This is the right-hand wall of a rolling cabinet. It carries a door outside and the coat bay inside.

Datum: inner face, mid-depth (y to the rear), top of the floor panel. The case is 620 mm deep. These pieces reach 6 mm past the inner face:
- floor, z -18 to 0, full depth
- two base battens, z -73 to -55, y ±151 to ±301
- two rails, 15 mm thick, z -73 to -18, flush with front and rear
- back, y 279 to 294
- shelf, 15 mm thick at z 1220, tongue 510 mm long centred at y -15.5, shoulders beyond

The top's underside is at z 1433, with a mortise 6 mm deep for a 510 mm tongue centred at y -15.5.

The door hinge lies on the outer face: 28 screws 3 x 12 at 50.8 mm pitch, centred at z 711, 12 mm from the front, 10.5 mm of each in the wall. A child puts 270 N on the door, 383 mm from the pin. A rod socket (75 N) takes three screws on a 22 mm radius at y -15.5, z 1150. 1,000 a year.

The hinge screws set the thickness. Their pilot holes are 11 mm deep, so 15 mm birch plywood keeps 4 mm in front of the tips, where 12 mm would keep only 1 mm. The child's 103 Nm, spread over 28 screws, pulls the top one with only about 15 N.

Every housing is 6 mm deep and leaves 9 mm of wall. Floor, battens, rails, back and shelf therefore bear on wood, and the screws mainly clamp the glue. The router leaves 5.5 mm corners, so the shelf's mortise is 532 mm long and runs out of sight under the shoulders.

Thirteen countersunk holes from outside take 4 x 40 screws into the ends of these pieces, except the rails, which are only glued. At the top, a 510 mm tongue fits the top panel, with three pilot holes for screws from above. The rear outer edge is eased to 2 mm.

CAD program (FreeCAD, mm):

```python
"""Right side."""

import FreeCAD as App
import Part
from FreeCAD import Vector
from math import cos, radians, sin

HEIGHT = 1651
DEPTH = 620
PLY = 15
FLOOR_T, BATTEN_T, BACK_T = 18, 18, PLY  # the thick back takes screws in its edges and balances the open doors
CASTER_H, RAIL_H = 130, 55
HOUSE, FIT = 6, 0.3  # depth of every housing, and the play for glue round floor, back and shelf
CORNER_R = 5.5  # routed inside corners
EASE_R = 2  # rear outer edge
BACK_INSET = 16
TONGUE_L = 510
BATTEN_W = 150
PLINTH = RAIL_H + FLOOR_T
FLOOR_Z = CASTER_H + PLINTH
INNER_H = HEIGHT - PLY - FLOOR_Z
FRONT = -DEPTH / 2
BACK_Y = DEPTH / 2 - BACK_INSET - BACK_T / 2
GROOVE_Y = BACK_Y + FIT / 2
INNER_D = DEPTH - BACK_INSET - BACK_T
INNER_Y = FRONT + INNER_D / 2
RAIL_Y = DEPTH / 2 - PLY / 2
BATTEN_Y = DEPTH / 2 - PLY + HOUSE - BATTEN_W / 2
BATTEN_Z = -PLINTH + BATTEN_T / 2
MORTISE_L = TONGUE_L + 4 * CORNER_R  # the shoulders hide its round ends
HAT_Z = 1220
ROD_Z = 1150
FLANGE_T = 2
SOCKET_SCREW_R = 22
SOCKET_SCREWS = [(SOCKET_SCREW_R * cos(radians(a)), SOCKET_SCREW_R * sin(radians(a))) for a in (30, 150, 270)]
CASE_SCREW = (4, 40)
FACE_SCREW = (3, 12)
CLEARANCE = {3: 3.4, 3.5: 4, 4: 4.5}
PILOT = {3: 2.1, 3.5: 2.5, 4: 2.8}
JOINT_PITCH = 210
JOINT_YS = [INNER_Y + i * JOINT_PITCH for i in (-1, 0, 1)]
SHELF_YS = JOINT_YS[::2]
BATTEN_SCREW_YS = [-45, 45]
BACK_SCREW_ZS = [INNER_H * i / 8 for i in (1, 3, 5, 7)]
KNUCKLE = 12.7
KNUCKLES = 113
LEAF_T = 1
HINGE_PITCH = 50.8
LEAF_SCREW = 12
HINGE_L = KNUCKLE * KNUCKLES
HINGE_Z = 914 - FLOOR_Z
HEAD_PROUD = 0.5  # screw heads over a leaf
HINGE_HOLES = int(HINGE_L / HINGE_PITCH)
LEAF_ZS = [(i - (HINGE_HOLES - 1) / 2) * HINGE_PITCH for i in range(HINGE_HOLES)]


def pilot_depth(screw, through):
    """Depth of the pilot hole for a screw that first passes through so much of another piece."""
    return screw[1] - through + 0.5


def housing(points, length, width):
    """Mortises, grooves or rebates to rout into the inner face."""
    return [Part.makeBox(HOUSE, length, width, Vector(0, y - length / 2, z - width / 2)) for y, z in points]


def round_corners(mortise):
    corners = [e for e in mortise.Edges if abs(e.CenterOfMass.x - HOUSE / 2) < 0.1]
    return mortise.makeFillet(CORNER_R, corners)


def side_screws(shelf_zs):
    return ([(y, z) for z in shelf_zs for y in SHELF_YS] + [(y, -FLOOR_T / 2) for y in JOINT_YS]
            + [(s * BATTEN_Y + y, BATTEN_Z) for s in (-1, 1) for y in BATTEN_SCREW_YS] + [(BACK_Y, z) for z in BACK_SCREW_ZS])


def socket_pilots():
    radius = PILOT[FACE_SCREW[0]] / 2
    depth = pilot_depth(FACE_SCREW, FLANGE_T)
    return [Part.makeCylinder(radius, depth, Vector(0, INNER_Y + y, ROD_Z + z), Vector(1, 0, 0)) for y, z in SOCKET_SCREWS]


def side(shelf_zs, rod):
    """A side with its inner face at x = 0, looking toward -x."""
    inward = Vector(-1, 0, 0)
    down = Vector(0, 0, -1)

    # panel with a shouldered tongue at the top
    tongue = Part.makeBox(PLY, TONGUE_L, HOUSE, Vector(0, INNER_Y - TONGUE_L / 2, INNER_H))
    part = Part.makeBox(PLY, DEPTH, INNER_H + PLINTH, Vector(0, FRONT, -PLINTH)).fuse(tongue).removeSplitter()
    shoulders = []
    for edge in part.Edges:
        c = edge.CenterOfMass
        if abs(c.x - PLY / 2) < 0.1 and abs(c.z - INNER_H) < 1 and abs(c.y) < DEPTH / 2 - 1:
            shoulders.append(edge)
    part = part.makeFillet(CORNER_R, shoulders)
    rear = [e for e in part.Edges if abs(e.CenterOfMass.x - PLY) < 0.1 and abs(e.CenterOfMass.y - DEPTH / 2) < 0.1]
    part = part.makeFillet(EASE_R, rear)

    for cutters in (
        housing([(0, -FLOOR_T / 2 + FIT / 2)], DEPTH, FLOOR_T + FIT),
        housing([(0, BATTEN_Z)], DEPTH, BATTEN_T),
        housing([(s * RAIL_Y, -PLINTH + RAIL_H / 2) for s in (-1, 1)], PLY, RAIL_H),
        housing([(GROOVE_Y, INNER_H / 2)], BACK_T + FIT, INNER_H),
        [round_corners(m) for m in housing([(INNER_Y, z + FIT / 2) for z in shelf_zs], MORTISE_L, PLY + FIT)],
    ):
        part = part.cut(cutters)
    if rod:
        part = part.cut(socket_pilots())

    holes = []
    for y, z in side_screws(shelf_zs):
        head = Vector(PLY, y, z)
        holes.append(Part.makeCylinder(CLEARANCE[CASE_SCREW[0]] / 2, PLY, head, inward))
        holes.append(Part.makeCone(CASE_SCREW[0], 0, CASE_SCREW[0], head, inward))
    for y in JOINT_YS:
        depth = pilot_depth(CASE_SCREW, PLY - HOUSE)
        holes.append(Part.makeCylinder(PILOT[CASE_SCREW[0]] / 2, depth, Vector(PLY / 2, y, INNER_H + HOUSE), down))
    for z in LEAF_ZS:
        depth = pilot_depth(FACE_SCREW, LEAF_T + HEAD_PROUD)
        start = Vector(PLY, FRONT + LEAF_SCREW, HINGE_Z + z)
        holes.append(Part.makeCylinder(PILOT[FACE_SCREW[0]] / 2, depth, start, inward))

    return part.cut(holes).removeSplitter()


result = side([HAT_Z], rod=True)
Part.show(result)
```
